The rover has no other springs, so its tyre must do that work, and sharp desert stones must not be able to flatten it.

It fits a rigid rim 140 mm across and 90 mm wide. Measured from the inboard face, the rim's radius grows by 2.5 mm between 86.3 and 88.8 mm. Twelve half-round ribs of 1.8 mm radius run across the rim, evenly spaced, and drive the tyre with up to 18 N·m. The tyre goes on from inboard, and a flat ring then closes that side. The axle is 108 mm above the ground.

In a drop off a 150 mm step one tyre takes about 800 N and must not bottom on the rim. Dust must not pack in from the inboard side. Our printers can't run soft plastics; one outside tool is allowed. Six a year.

Air is out, so the spring has to be the shape itself. I use polyurethane of 95 Shore A, moulded, as soft plastic can't be printed here. The mould is dear for six tyres.

Between rim and tread lie two staggered rings of 24 cells. I estimate 45 N/mm at first, and about 17 mm of travel at 800 N, within the 28 mm that the cells take up; a press test must confirm it. The cell walls are 1.2 mm at the open outboard side and thicken inward with 0.5° of draft, so that the cores pull out. A 1.6 mm skin closes the cells inboard against dust.

The seat is 0.4 mm smaller than the rim, which takes up play. Twelve grooves fit the ribs, each under a spoke between cells, where there is material. At 18 N·m each rib pushes with only about 21 N. Five staggered rows of 3.5 mm lugs give grip.

The part in build123d (millimetres):

```python
"""Tyre. Airless: two rings of cells, open outboard and skinned over against dust inboard.

It is the rover's only spring: about 45 N/mm at first, and 17 mm of travel at the 800 N of a drop off a 150 mm step."""

import math
from build123d import *

LEAD_IN = 0.5
WHEEL_R, WHEEL_W = 108, 90


def polar(radius, angle, centre=(0, 0)):
    return centre[0] + radius * math.cos(math.radians(angle)), centre[1] + radius * math.sin(math.radians(angle))


RIM_D = 140
TYRE_STRETCH = 0.2
RIM_FLARE, FLARE_AT = 2.5, WHEEL_W - 1.2  # the tyre slides on from inboard up to the flare, and a ring holds it there
KEYS, KEY_R = 12, 1.8  # ribs that drive the tyre
CROWN, SHOULDER_W, LUG_H, LUGS = 2, 18, 3.5, 24
LUG_ROWS, LUG_ROW_PITCH, LUG, LUG_DRAFT = 5, 17.5, (16, 14), 20
TREAD_Z = [WHEEL_W / 2 + LUG_ROW_PITCH * (k - (LUG_ROWS - 1) / 2) for k in range(LUG_ROWS)]
CELL_R, CELL_WALL, CELL_DRAFT, CELL_FLOOR = (73, 82, 88, 101), 1.2, 0.5, 1.6  # the walls are this thin at the open side
UP = (Align.CENTER, Align.CENTER, Align.MIN)


def facing(at, z, x=None):
    """A place whose Z points along z."""
    return Plane(origin=at, x_dir=x, z_dir=z).location


def turned(outline):
    """A solid turned about Z from its half section of (radius, z)."""
    with BuildPart() as piece:
        with BuildSketch(Plane.XZ):
            Polygon(*outline, align=None)
        revolve(axis=Axis.Z)
    return piece.part


KEY_START = 180 / LUGS  # each key lies under a spoke of the tyre


def tyre_blank(radius):
    """The crowned ring of that outer radius, with its seat on the rim."""
    r, w = RIM_D / 2 - TYRE_STRETCH, WHEEL_W
    seat = [(r + RIM_FLARE, w), (r + RIM_FLARE, FLARE_AT), (r, FLARE_AT - RIM_FLARE), (r, 0)]
    return turned([(radius - CROWN, 0), (radius, SHOULDER_W), (radius, w - SHOULDER_W), (radius - CROWN, w), *seat])


(root, low, high, band), half = CELL_R, KEY_START
inner = [polar(root, -half), polar(low, -half), polar(high, 0), polar(low, half), polar(root, half), polar(root, 0)]
outer = [polar(low, half), polar(high, 0), polar(band, 0), polar(band, half), polar(band, 2 * half), polar(high, 2 * half)]
with BuildPart() as cells:
    for corners in (inner, outer):
        with BuildSketch(Plane.XY.offset(WHEEL_W)):
            Polygon(*corners, align=None)
            offset(amount=-CELL_WALL / 2, kind=Kind.INTERSECTION)
        extrude(amount=WHEEL_W - CELL_FLOOR, dir=(0, 0, -1), taper=CELL_DRAFT)
with BuildPart() as lugs:  # one pitch of the staggered rows
    for k, z in enumerate(TREAD_Z):
        with BuildSketch(Rot(0, 0, half * (k % 2)) * facing((WHEEL_R - LUG_H - CROWN - LEAD_IN, 0, z), (1, 0, 0), (0, 1, 0))):
            Rectangle(*LUG)
        extrude(amount=2 * LUG_H, taper=LUG_DRAFT)
    add(tyre_blank(WHEEL_R), mode=Mode.INTERSECT)
with BuildPart() as tyre:
    add(tyre_blank(WHEEL_R - LUG_H))
    with PolarLocations(0, LUGS):
        add(lugs.part)
        add(cells.part, mode=Mode.SUBTRACT)
    with PolarLocations(RIM_D / 2, KEYS, KEY_START):
        Cylinder(KEY_R, WHEEL_W, align=UP, mode=Mode.SUBTRACT)

result = tyre.part
```
